The transformer that senses line voltage in a generator's regulator needs a former for its two coils. It also carries the pins that connect them to the circuit board.

- Core: a 14 x 18 mm tongue, 21 mm long, with 7 mm windows beside it. Its underside is 7.5 mm above the board.
- Case: closes over core and coils from above, its shoulder resting on the core. Above the core its hollow is 30 x 25 mm, with the roof 32 mm above the board.
- Primary: 0.05 mm wire, up to 510 V, needing 40 mm² of winding section. Secondary: 13 mm².
- Coils stay 2 mm from the outer legs.
- Surface distance between the coils: at least 3.5 mm.
- Pins: 1 mm brass with 1.5 mm heads, their tops 3.3 mm above the board. From the tongue's centre, four stand at y = 12, x = ±2.5 and ±7.5, and four at y = -12, x = -10, -7.5, -5 and -2.5.
- Wires are soldered to the pins; lead-outs must not touch the outer turns.
- Epoxy fills everything afterwards.
- Quantity: 20,000 a year.

Soldering heats the pins while they sit in the plastic, so the bobbin is moulded in PPS-GF40 with the pins in place. Their heads anchor them in a rail under each end.

The tube's wall is 1.1 mm at mid-length. The bore is 14.4 x 18.4 mm in the middle and widens towards both ends, because two slides meet there. The outside drafts up and down from mid-height, where the tool parts.

The chambers are 12 and 3.8 mm long. With coils 3.7 mm deep they give 44 and 14 mm². The flange between them is 2.4 mm thick, thinning to 2.1 mm at its rim, and stands 1 mm proud of the coils. The surface path is therefore 1 + 2.1 + 1 = 4.1 mm.

Each pin has its own groove in the end flange, 1.2 mm wide and 0.94 mm deep. The fine wire drops down it, clear of the turns. The rails end 0.6 mm below the core.

The model, in build123d:

```python
"""Sensing bobbin."""

from functools import cache
from typing import NamedTuple
from build123d import *

HANGING = (Align.CENTER, Align.CENTER, Align.MAX)
DRAFT = 1
FINE_DRAFT = 0.6
TAIL = 3.2  # pins and leads below the board's top
CASE_WALL = 1
BOBBIN_WALL, BOBBIN_PLAY, FLANGE_T = 1.1, 0.2, 1.2
COIL_GAP, COIL_MARGIN = 2, 1  # from a coil to the core's legs, and to the rim of its flanges
RAIL_W, GROOVE_W, GROOVE_DEPTH, GROOVE_ROOF = 3.4, 1.2, 1.1, 0.7
PIN_D = 1
PIN_TOP = 3.3
PIN_HEAD_D = 1.5
PIN_HEAD_H = 0.5


class Transformer(NamedTuple):
    at: tuple
    case: tuple  # length, width, height of the shoulder
    cap: tuple  # length, width, height above the shoulder
    ei: float  # size of the EI lamination
    stack: float
    primary_l: float
    divider: float  # flange between the windings
    primary_pins: tuple  # x in the rear row
    secondary_pins: tuple  # x in the front row

    tongue = property(lambda t: t.ei / 3)
    window = property(lambda t: t.ei / 6)
    axis_z = property(lambda t: t.case[2] - CASE_WALL - t.stack / 2)
    bobbin_l = property(lambda t: t.ei / 2 - 2 * BOBBIN_PLAY)
    tube_w = property(lambda t: t.tongue + 2 * (BOBBIN_PLAY + BOBBIN_WALL))
    tube_h = property(lambda t: t.stack + 2 * (BOBBIN_PLAY + BOBBIN_WALL))
    coil_w = property(lambda t: t.tongue + 2 * (t.window - COIL_GAP))
    coil_h = property(lambda t: t.stack + 2 * (t.window - COIL_GAP))
    flange_w = property(lambda t: t.tongue + 2 * (t.window - BOBBIN_PLAY))
    flange_h = property(lambda t: t.coil_h + 2 * COIL_MARGIN)
    divider_y = property(lambda t: t.bobbin_l / 2 - FLANGE_T - t.primary_l - t.divider / 2)
    rail_z = property(lambda t: t.axis_z - t.flange_h / 2)
    groove_h = property(lambda t: (t.flange_h - t.tube_h) / 2)
    rail_top = property(lambda t: t.rail_z + t.groove_h + GROOVE_ROOF)
    row = property(lambda t: (t.bobbin_l + RAIL_W) / 2)
    pins = property(lambda t: [(x, t.row) for x in t.primary_pins] + [(x, -t.row) for x in t.secondary_pins])


SENSING = Transformer((-7.5, -9.6), (46, 38, 26.5), (32, 27, 6.5), 42, 18, 12, 2.4, (-7.5, -2.5, 2.5, 7.5), (-10, -7.5, -5, -2.5))


@cache
def make_bobbin(t):
    """Two chambers, and under each end a pin rail with a groove for each lead; its bore is that of an EI bobbin."""
    end, pin = (t.bobbin_l - FLANGE_T) / 2, make_pin()
    groove = t.bobbin_l / 2 - FLANGE_T
    with BuildPart() as bobbin:
        with BuildSketch(Plane.XY.offset(t.axis_z)):
            Rectangle(t.tube_w, 2 * end)
        extrude(amount=t.tube_h / 2, both=True, taper=FINE_DRAFT)
        with BuildSketch(Plane.XY.offset(t.axis_z)):
            with Locations((0, -end), (0, end)):
                Rectangle(t.flange_w, FLANGE_T)
            with Locations((0, t.divider_y)):
                Rectangle(t.flange_w, t.divider)
        extrude(amount=t.flange_h / 2, both=True, taper=FINE_DRAFT)
        with BuildSketch(Plane.XY.offset(t.rail_top)), GridLocations(0, 2 * t.row - FLANGE_T / 2, 1, 2):
            Rectangle(t.coil_w, RAIL_W + FLANGE_T / 2)
        extrude(amount=t.rail_z - t.rail_top, taper=DRAFT)
        with BuildSketch(Plane.XY.offset(t.rail_z)), Locations([(x, groove * y / t.row) for x, y in t.pins]):
            Rectangle(GROOVE_W, 2 * GROOVE_DEPTH)
        extrude(amount=t.groove_h, taper=FINE_DRAFT, mode=Mode.SUBTRACT)
        with BuildSketch(Plane.XZ), Locations((0, t.axis_z)):
            Rectangle(t.tongue + 2 * BOBBIN_PLAY, t.stack + 2 * BOBBIN_PLAY)
        extrude(amount=t.bobbin_l / 2, both=True, taper=-FINE_DRAFT, mode=Mode.SUBTRACT)
        with Locations(t.pins):
            add(pin, mode=Mode.SUBTRACT)
    return bobbin.part


@cache
def make_pin():
    with BuildPart() as pin, Locations((0, 0, PIN_TOP)):
        Cylinder(PIN_D / 2, PIN_TOP + TAIL, align=HANGING)
        Cylinder(PIN_HEAD_D / 2, PIN_HEAD_H, align=HANGING)  # anchors it in the rail
    return pin.part


result = make_bobbin(SENSING)
```
